- Rear half of a walking plush dog's coat. Lengths run back from the front crank axis, heights from the floor, widths from the middle plane.
- Body shell underneath: 29 mm to each side, top at 77 mm, rear end at 89 mm.
- Front coat: ends 31 mm back; the two are sewn together there.
- Hood: the fur of the nodding head reaches 31 mm back and down to 67 mm. It is sewn to this coat's front edge above the front coat, whose top is at 66.5 mm.
- Belly cloth: 26 to 27 mm high, sewn to the lower edge.
- Rear legs: they rock 16° each way about an axle 76 mm back and 42 mm high, with outer faces 32 mm to each side. The coat must not hold them. Their fur sleeves reach 36 mm up and 38 to 41 mm out, and are sewn to it; the sleeves' knit backing folds and stretches as the legs rock.
- Tail: a 3 mm stalk pivots 60 mm back and 62 mm high, leans back 38° and wags about 20° each way. Its pom-pom's rim, 24 mm across, is sewn to the coat about 82 mm up.
- Long pink hair; 200,000 a year.

Moving legs and a wagging tail decide this coat's shape more than the body does. It stands 38 to 39 mm out to each side over the hips, 6 to 7 mm clear of the legs' outer faces at the axle. Further back it narrows, and the thin cloth gives as a leg swings.

It is long-pile fur stretched over a form and trimmed in flat planes. The front edge lies 29 mm back, which gives a 2 mm overlap for the seam. The lower edge is at 25.5 mm, just below the belly cloth.

Over the rump the fur rises towards 87 mm and is cut off level at 83.5 mm. That leaves an opening about 35 mm wide. The stalk passes there and swings about 10 mm to each side, clear of the side edges, and the pom-pom's rim is sewn round it.

The locks are 12 mm long and lie towards the tail, as a dog's coat does.

The part in build123d (millimetres):

```python
"""Back fur."""

import functools
import math
import random
from bisect import bisect
from collections import defaultdict
from itertools import accumulate
from build123d import *

LEG_X = 19.8
CLOTH = 0.3
LOCK_SHARE = 0.85
EAR = [(0, -3, 8, -21, -11, 2, 0), (-4, -5, 16, -29, -3, 2.2, 3), (-16, -6, 22, -32, 9, 2.4, 4), (-31, -6, 21, -31, 20, 2.5, 4), (-47, -5, 17, -27, 31, 2.4, 4),
       (-65, -4, 13, -20, 41, 2.3, 4), (-76, -3, 11, -16, 42, 2.2, 4), (-85, -3, 9, -13, 34, 2.2, 5), (-93, -3, 6, -11, 18, 2.1, 5), (-99, -3, 3, -6, -1, 2, 4)]
HOOD = [(-33.5, -25.5, 25.5, 65, 118.5, 2.4, 2), (-26, -29, 29, 56, 126, 2.6, 4), (-18, -30, 30, 50, 131, 2.8, 4), (-2, -32, 32, 42, 130, 2.8, 4), (14, -32, 32, 40, 122, 2.8, 3.5),
        (24, -30, 30, 42, 112, 2.6, 3.5), (29, -21, 21, 52, 99, 2.4, 2.5), (31, -5, 5, 74, 86, 2, 2)]
FRINGE = [(-12, -20, 20, -7, 2, 2.5, -4), (-9, -30, 30, -8, 5, 2.6, -4), (-3, -34, 34, -8, 9, 2.7, -4), (2, -35, 35, -8, 10.5, 2.8, 4),
          (12, -33, 33, -8, 8, 2.8, 4), (20, -18, 18, -8, 2, 2.4, 3)]
HEM_Z, HOOD_Z, SEAM_Y = 25.5, 67, 30
CHEST = [(66.5, -31, 31, -24, 60, 3.4, 3), (58, -35, 35, -26, 62, 3.3, 4), (46, -39, 39, -27.5, 66, 3.2, 4.5), (35, -39, 39, -27, 68, 3.4, 4), (HEM_Z, -35, 35, -25.5, 68, 3.6, 3)]
BACK = [(SEAM_Y - 1, -38, 38, 8, 80.5, 3, 3), (50, -38, 38, 6, 80, 2.9, 3.5), (64, -39, 39, 2, 80.5, 2.8, 3.5), (76, -39, 39, -2, 87, 2.3, 3.5),
        (85, -34, 34, -4, 76, 2.6, 3.5), (92, -24, 24, 0, 64, 2.6, 3), (95, -7, 7, 22, 42, 2, 2)]
RUMP_Z = 83.5
FRONT_SLEEVE = [(29, 14, 39, -10, 12, 2.6, 3), (24, 16, 41, -11, 14, 2.5, 3.5), (15, 16, 41, -12, 14, 2.5, 3.5), (6, 15, 42, -15.5, 14, 2.6, 3.5), (0, 13, 37, -12, 10, 3, 2)]
REAR_SLEEVE = [(34, 14, 38, -10, 12, 2.6, 3), (26, 15, 41, -11, 15, 2.5, 3.5), (15, 16, 41, -10, 16, 2.5, 3.5), (6, 15, 42, -13, 16, 2.6, 3.5), (0, 13, 37, -10, 11, 3, 2)]
POM = [(-15, -12, 12, -11, 11, 2, 2), (-9, -16, 16, -15, 15, 2, 4), (0, -18, 18, -16, 16, 2, 5), (8, -15, 15, -13, 13, 2, 5), (13, -3, 3, -3, 3, 2, 4)]
LONG_LOCK, LOCK, SHORT_LOCK, POM_LOCK = (4, 15), (3.8, 12), (3.6, 9), (3.8, 7)  # width, length


def between(rows, step, sizes=4):
    """Rows at even steps along the outline, on curves that pass through the given ones and never overshoot them."""
    gaps = [math.hypot(b[0] - a[0], math.dist(a[1:1 + sizes], b[1:1 + sizes]) / math.sqrt(sizes)) for a, b in zip(rows, rows[1:])]
    rates = [[(v - u) / h for u, v in zip(a, b)] for a, b, h in zip(rows, rows[1:], gaps)]
    slopes = [rates[0], *([2 * p * q / (p + q) if p * q > 0 else 0 for p, q in zip(a, b)] for a, b in zip(rates, rates[1:])), rates[-1]]
    run = [0, *accumulate(gaps)]
    count, out = round(run[-1] / step), []
    for i in range(count + 1):
        k = min(bisect(run, run[-1] * i / count) - 1, len(gaps) - 1)
        t, h = (run[-1] * i / count - run[k]) / gaps[k], gaps[k]
        out.append([(1 + 2 * t) * (1 - t) ** 2 * a + t * (1 - t) ** 2 * h * p + t * t * (3 - 2 * t) * b + t * t * (t - 1) * h * q
                    for a, b, p, q in zip(rows[k], rows[k + 1], slopes[k], slopes[k + 1])])
    return out


def ring(row, along):
    """A fur row's outline: the point at any share of its girth, and the girth."""
    s, a0, a1, b0, b1, full = row[:6]
    fine = []
    for k in range(121):
        c, d = math.sin(k * math.pi / 60), -math.cos(k * math.pi / 60)
        r = (abs(c) ** full + abs(d) ** full) ** (-1 / full)
        a, b = (a0 + a1 + (a1 - a0) * r * c) / 2, (b0 + b1 + (b1 - b0) * r * d) / 2
        fine.append(Vector(a, b, s) if along == "z" else Vector(a, s, b))
    run = [0, *accumulate((q - p).length for p, q in zip(fine, fine[1:]))]

    def at(share):
        k = min(bisect(run, share % 1 * run[-1]) - 1, 119)
        return fine[k] + (fine[k + 1] - fine[k]) * ((share % 1 * run[-1] - run[k]) / (run[k + 1] - run[k]))
    return at, run[-1]


def lattice(rows, along, lock, chance):
    """The closed bag through the rows, in staggered tiers of lock-sized diamonds: points, triangles, and each tier's pile and points."""
    rows = between(rows, lock[1] / 2)
    rings, points, tiers, facets = [ring(row, along) for row in rows], [], [], []
    for j, (at, girth) in enumerate(rings):
        count, tier = max(6, round(girth / lock[0])), []
        for i in range(count):
            share = (i + j % 2 / 2 + chance.uniform(-0.15, 0.15)) / count
            slip = chance.uniform(-0.25, 0.25) * min(1, abs(rows[j][6]) / 3) if 0 < j < len(rows) - 1 else 0
            tier.append((share, len(points)))
            points.append(at(share) + (rings[j + (slip > 0) - (slip < 0)][0](share) - at(share)) * abs(slip))
        tiers.append(tier)
    for a, b in zip(tiers, tiers[1:]):
        a, b = (tier + [(tier[0][0] + 1, tier[0][1])] for tier in (a, b))
        while len(a) + len(b) > 2:
            step = a if len(b) == 1 or len(a) > 1 and a[0][0] + a[1][0] < b[0][0] + b[1][0] else b
            facets.append((a[0][1], b[0][1], step[1][1]))
            del step[0]
    tiers = [[v for _, v in tier] for tier in tiers]
    for end in (tiers[0], tiers[-1][::-1]):
        facets += [(len(points), p, q) for p, q in zip(end, end[1:] + end[:1])]
        points.append(sum((points[v] for v in end), Vector()) / len(end))
    if sum(points[a].dot(points[b].cross(points[c])) for a, b, c in facets) < 0:
        facets = [f[::-1] for f in facets]
    return points, facets, [(row[6], tier) for row, tier in zip(rows, tiers)]


def backing(points, facets, hems=()):
    """The step from the back of the cloth to its face where these facets meet (along the hems, if it lies on any), and the least thickness that this leaves."""
    normals = [(points[b] - points[a]).cross(points[c] - points[a]).normalized() for a, b, c in facets]
    normals = [tuple(n - sum((h * h.dot(n) for h in hems), Vector())) for n in normals]
    step = [CLOTH * sum(c) / len(normals) for c in zip(*normals)]
    for n in normals * 40:
        depth = step[0] * n[0] + step[1] * n[1] + step[2] * n[2]
        step = [a + b * (min(max(depth, CLOTH), 1.6 * CLOTH) - depth) for a, b in zip(step, n)]
    depths = [Vector(step).dot(Vector(n)) for n in normals]
    scaled = min(1, 1.6 * CLOTH / max(depths))
    return Vector(step) * scaled, min(depths) * scaled


def plush(rows, along, lock, hems, seed=1):
    """Fur through rows, trimmed at the hems (planes that face the cloth): the points of its face and of its back, its facets, and those trimmed off.
    The locks lie the way the rows run."""
    chance = random.Random(seed)
    points, facets, tiers = lattice(rows, along, lock, chance)
    inside = lambda p, hem: (p - hem.origin).dot(hem.z_dir)
    for hem in hems:
        points = [p - hem.z_dir * inside(p, hem) if abs(inside(p, hem)) < 1.2 else p for p in points]
    meet = defaultdict(set)

    def swap(old, new):
        for f in [*old, *new]:
            for v in f:
                meet[v] ^= {f}
    swap([], facets)
    for pile, tier in tiers[1:-1]:
        for left, right in zip(tier, tier[1:] + tier[:1]):
            old = sorted(meet[left] & meet[right], key=lambda f: f[f.index(left) - 1] != right)
            corners = [left, sum(old[0]) - left - right, right, sum(old[1]) - left - right]
            a, b, c, d = (points[v] for v in corners)
            normal = (c - a).cross(d - b).normalized()
            high = abs(pile) * chance.uniform(0.5, 1)
            end = points[max(corners[1::2], key=lambda v: v * pile)]
            lie = (end - (a + c) / 2) * chance.uniform(0.8, 1.4) + (c - a) * chance.uniform(-0.15, 0.15)
            new = [(p, q, len(points)) for p, q in zip(corners, corners[1:] + corners[:1])]
            for size in (1, 0.7) * (chance.random() < LOCK_SHARE and high > 0.8):  # a lock that crowds its neighbours is cut shorter, or left off
                points.append((a + c) / 2 + (lie + normal * high) * size)
                if all(inside(p, hem) > -0.01 and inside(points[-1], hem) > 0.5 for p in (a, b, c, d) for hem in hems):
                    swap(old, new)
                    if all(backing(points, meet[v])[1] > CLOTH / 2 for v in [*corners, len(points) - 1]):
                        break
                    swap(new, old)
                points.pop()
    for hem in hems:
        side = [inside(p, hem) for p in points]
        for p, q in sorted({(p, q) for fs in meet.values() for f in fs for p in f for q in f if side[p] > 0.01 and side[q] < -0.01}):
            old = meet[p] & meet[q]
            swap(old, [tuple(len(points) if v == gone else v for v in f) for f in old for gone in (p, q)])
            points.append(points[p] + (points[q] - points[p]) * (side[p] / (side[p] - side[q])))
    facets = {f for fs in meet.values() for f in fs}
    kept = {f for f in facets if all(max(inside(points[v], hem) for v in f) > 0.01 for hem in hems)}
    back = [p - backing(points, meet[v] & kept, [h.z_dir for h in hems if inside(p, h) < 0.01])[0] if meet[v] & kept else p for v, p in enumerate(points)]
    return points, back, sorted(kept), sorted(facets - kept)


def hem_edges(facets):
    edges = {(f[k - 1], f[k]) for f in facets for k in range(3)}
    return sorted((p, q) for p, q in edges if (q, p) not in edges)


def facet(*corners):
    return Face(Wire.make_polygon(corners))


def pelt(face, back, facets, trimmed):
    """The solid between the face and the back of a piece of fur."""
    sides = [facet(*(side[v] for v in f)) for side in (face, back) for f in facets]
    return Solid(Shell(sides + [facet(face[p], face[q], back[q], back[p]) for p, q in hem_edges(facets)]))


def hem(**at):
    """The plane at x, y or z that keeps what lies beyond it; x_to, y_to and z_to keep what lies before."""
    (name, value), = at.items()
    plane = {"x": Plane.YZ, "y": Plane.ZX, "z": Plane.XY}[name[0]].offset(value)
    return -plane if name.endswith("_to") else plane


FUR = {"chest": (CHEST, "z", LOCK, [hem(z=HEM_Z), hem(z_to=CHEST[0][0]), hem(y_to=SEAM_Y + 1)]),
       "back": (BACK, "y", LOCK, [hem(z=HEM_Z), hem(y=BACK[0][0]), hem(z_to=RUMP_Z)], 17),
       "hood": (HOOD, "y", LOCK, [hem(y=HOOD[0][0]), hem(z=HOOD_Z)], 67),
       "fringe": (FRINGE, "y", SHORT_LOCK, [hem(z=0)], 5),
       "ear": (EAR, "z", LONG_LOCK, [hem(x=0)]),
       "front sleeve": (FRONT_SLEEVE, "z", SHORT_LOCK, [hem(x=LEG_X), hem(z=0), hem(z_to=FRONT_SLEEVE[0][0])], 2),
       "rear sleeve": (REAR_SLEEVE, "z", SHORT_LOCK, [hem(x=LEG_X), hem(z=0), hem(z_to=REAR_SLEEVE[0][0])]),
       "pom-pom": (POM, "z", POM_LOCK, [hem(z=POM[0][0])])}


@functools.cache
def fur(name):
    return plush(*FUR[name])


@functools.cache
def fur_solid(name):
    return pelt(*fur(name))


name = "back"
left = True

with BuildPart() as piece:
    add(fur_solid(name) if left else fur_solid(name).mirror(Plane.YZ))

result = piece.part
```
